Close the round gear room on the outer side of a robot's wrist. The room must hold grease against 0.5 bar while it is filled, and keep out splashes and welding dust. Grease goes in here, through a taper plug M8 × 1, 8 mm long, 22 mm ahead of the room's centre.

The housing has a flat face with an 82 mm bore and six M3 threads on a 92 mm circle, the first 6° below the forward direction. The face itself ends at about 100 mm diameter. Two warnings: a drilling passes only 1.5 mm under that face beside the bore, so nothing may be cut into it for a seal. And inside the bore a shaft turns with its nearest point 2.1 mm below the face.

The wrist works between clamps, so avoid sharp outer edges. 1,500 a year.

Since the housing's face can't be grooved, the cover has to carry the seal. I turn a 6061 disc with a short spigot and cut a groove, 2 mm wide and 1.2 mm deep, round it in the underside of the flange. A 1.5 mm O-ring there is squeezed by 20 %.

The spigot is 81.96 mm across and only 1.4 mm long. It centres the cover and still clears the turning shaft by 0.7 mm.

The flange is 100 mm across, like the face. Filling pressure reaches past the spigot to the groove's outer wall, 43 mm from the centre, and pushes with 0.05 × π × 43² = 290 N, or 48 N for each of the six M3 screws, so the thickness is set by the plug: at 9.4 mm in all, the tapped hole holds its full 8 mm. The outer edge slopes from 100 down to 82 mm, so that it slides past clamps, and the screw heads are partly let into that slope. Paint completes it.

The model, in build123d:

```python
"""Wrist cover: x forward, y up, z outward. The housing's face lies at z = 93, which is y = -93 in the housing's own frame."""

import math
from typing import NamedTuple
from build123d import *

class Holes(NamedTuple):
    """Like holes in a face. Points are (y, z), (x, z) or (x, y), as the face looks along X, Y or Z."""

    face: str
    level: float
    points: list
    d: float
    depth: float
    kind: str = "drill"  # or tap, port (fine thread), ream, recess (flat floor), seat (bored H7, with a lead-in), groove (for an O-ring)


class Flat(NamedTuple):
    """A milled face or pocket: all that stands over the outline, up to a height, is cut away."""

    face: str
    level: float
    outline: list
    height: float


class Turned(NamedTuple):
    """A round piece: (diameter, z) along its outside and its inside, and the diameters that are ground."""

    outside: list
    inside: list = ()
    ground: tuple = ()
    edge: float = 0.4


def polar(radius, angle, about=(0, 0)):
    return about[0] + radius * math.cos(math.radians(angle)), about[1] + radius * math.sin(math.radians(angle))


def circle_of(count, d, first=0.0, about=(0, 0)):
    return [polar(d / 2, first + 360 * k / count, about) for k in range(count)]


def steps(z, *lengths):
    """A stepped profile from z: each (diameter, z at which it ends)."""
    profile = []
    for d, end in lengths:
        profile += [(d, z), (d, end)]
        z = end
    return profile


def clear(taps, face, level, depth, sink=0, points=None):
    """Clearance holes for the screws of these tapped holes, with counterbores of depth sink."""
    points = points or taps.points
    through = Holes(face, level - sink * int(face[0] + "1"), points, CLEARANCE[taps.d], depth - sink)
    return [Holes(face, level, points, COUNTERBORE[taps.d], sink, "recess"), through] if sink else [through]


PITCH = {3: 0.5, 4: 0.7, 5: 0.8, 6: 1, 8: 1.25, 10: 1.5, 12: 1.75}
TAP_DRILL = {3: 2.5, 4: 3.3, 5: 4.2, 6: 5, 8: 6.8, 10: 8.5, 12: 10.2}
CLEARANCE = {3: 3.4, 4: 4.5, 5: 5.5, 6: 6.6, 8: 9, 10: 11, 12: 13.5}
COUNTERBORE = {3: 6.5, 4: 8, 5: 10, 6: 11, 8: 14, 10: 18}
PORT_PITCH = 1
GLAND = (2, 1.2)
DRILL_POINT = 140
TAP_RUN_OUT = 2.5  # pitches drilled below a thread
LEAD_IN = 0.5
SLIP = 0.04
CENTRE = [(0, 0)]
WRIST_D = 100
WRIST_Y = (-93, -59)
WRIST_COVER_TAPS = Holes("-Y", WRIST_Y[0], circle_of(6, 92, -6), 3, 7, "tap")
WRIST_COVER_SEAT = Holes("-Y", WRIST_Y[0], CENTRE, 82, 25, "seat")
WRIST_COVER = Turned([*steps(91.6, (82 - SLIP, -WRIST_Y[0]), (WRIST_D, 96.5)), (82, 101)])
WRIST_GREASE_PORT = Holes("+Z", 101, [(22, 0)], 8, 12, "port")
WRIST_COVER_GLAND = Holes("-Z", -WRIST_Y[0], CENTRE, WRIST_COVER_SEAT.d - SLIP + 2 * GLAND[0], GLAND[1], "groove")
WRIST_COVER_CUTS = [*clear(WRIST_COVER_TAPS, "+Z", 101, 8, 4.5), WRIST_GREASE_PORT, WRIST_COVER_GLAND]
WAYS = {"+X": (1, 0, 0), "-X": (-1, 0, 0), "+Y": (0, 1, 0), "-Y": (0, -1, 0), "+Z": (0, 0, 1), "-Z": (0, 0, -1)}


def across(axis, level):
    """The sketch plane square to an axis."""
    return {"X": Plane.YZ.offset(level), "Y": Plane.XZ.offset(-level), "Z": Plane.XY.offset(level)}[axis[-1]]


def spot(face, level, point=(0, 0), toward=None):
    """A place on a face, its z pointing out of it."""
    toward = toward or ("+Y" if face[1] == "X" else "+X")
    return Plane(across(face, level).from_local_coords(tuple(point)), x_dir=WAYS[toward], z_dir=WAYS[face]).location


def rounded_corners(outline):
    """Each corner (u, v, radius) as the start, middle and end of its arc."""
    for k, (u, v, *radius) in enumerate(outline):
        here, r = Vector(u, v), radius[0] if radius else 0
        a, b = ((Vector(*other[:2]) - here).normalized() for other in (outline[k - 1], outline[(k + 1) % len(outline)]))
        half = math.radians(a.get_angle(b)) / 2
        yield (here + a * (r / math.tan(half)), here + (a + b).normalized() * (r / math.sin(half) - r), here + b * (r / math.tan(half))) if r else (here,)


def profile(outline, plane=Plane.XY):
    """The face inside a polygon with rounded corners."""
    corners, edges = list(rounded_corners(outline)), []
    for corner, following in zip(corners, corners[1:] + corners[:1]):
        if len(corner) == 3:
            edges.append(Edge.make_three_point_arc(*corner))
        if (following[0] - corner[-1]).length > 1e-6:
            edges.append(Edge.make_line(corner[-1], following[0]))
    return plane * Face(Wire(edges))


def prism(outline, axis, start, end, taper=0, mode=Mode.ADD):
    """Extrudes an outline along an axis; with a taper it narrows toward its end."""
    way = Vector(WAYS["+" + axis]) * math.copysign(1, end - start)
    face = profile(outline, across(axis, start))
    return extrude(face if face.normal_at().dot(way) > 0 else -face, abs(end - start), taper=taper, mode=mode)


def spin(section, mode=Mode.ADD):
    """Revolves (diameter, z) points about z."""
    return revolve(profile([(d / 2, z) for d, z in section], Plane.XZ), Axis.Z, mode=mode)


def thread_of(holes):
    """Pitch and tap drill."""
    return (PORT_PITCH, holes.d - PORT_PITCH) if holes.kind == "port" else (PITCH[holes.d], TAP_DRILL[holes.d])


def ream_drill(d):
    return d - (0.2 if d < 13 else 0.25)


def hole_section(holes):
    """(diameter, z) round one hole, below its face."""
    d, depth = holes.d, holes.depth
    point = math.tan(math.radians(90 - DRILL_POINT / 2)) / 2
    if holes.kind == "groove":
        return [(d - 2 * GLAND[0], 0), (d, 0), (d, -depth), (d - 2 * GLAND[0], -depth)]
    if holes.kind in ("tap", "port"):
        pitch, core = thread_of(holes)
        floor = depth + TAP_RUN_OUT * pitch
        return [(0, 0), (d, 0), (d, -depth), (core, -depth), (core, -floor), (0, -floor - core * point)]
    if holes.kind == "ream":
        core = ream_drill(d)
        return [(0, 0), (d, 0), (d, -depth), (core, -depth), (core, -depth - 1), (0, -depth - 1 - core * point)]
    if holes.kind == "seat":
        return [(0, 0), (d + 2 * LEAD_IN, 0), (d, -LEAD_IN), (d, -depth), (0, -depth)]
    return [(0, 0), (d, 0), (d, -depth), (0, -depth - d * point * (holes.kind == "drill"))]


def machine(cuts):
    """Cuts flats and holes out of the piece that is being built."""
    for cut in cuts:
        if isinstance(cut, Flat):
            prism(cut.outline, cut.face[1], cut.level, cut.level + cut.height * int(cut.face[0] + "1"), mode=Mode.SUBTRACT)
        else:
            hole = spin(hole_section(cut), Mode.PRIVATE)
            add([spot(cut.face, cut.level, point) * hole for point in cut.points], mode=Mode.SUBTRACT)


def turned_section(piece):
    """(diameter, z) round a turned piece, up its outside and down its inside, with square edges chamfered."""
    ends = [(0, piece.outside[0][1]), (0, piece.outside[-1][1])]
    ring = [Vector(d / 2, z) for d, z in [*piece.outside, *(piece.inside or ends)[::-1]]]
    section = []
    for k, here in enumerate(ring):
        a, b = here - ring[k - 1], ring[(k + 1) % len(ring)] - here
        if here.X > 0 and a.cross(b).Z > 0 and abs(a.dot(b)) < 1e-6 and min(a.length, b.length) > 2.2 * piece.edge > 0:
            section += [here - a.normalized() * piece.edge, here + b.normalized() * piece.edge]
        else:
            section.append(here)
    return [(round(2 * p.X, 4), round(p.Y, 4)) for p in section]


piece = WRIST_COVER
cuts = WRIST_COVER_CUTS

with BuildPart() as part:
    spin(turned_section(piece))
    machine(cuts)

result = part.part
```
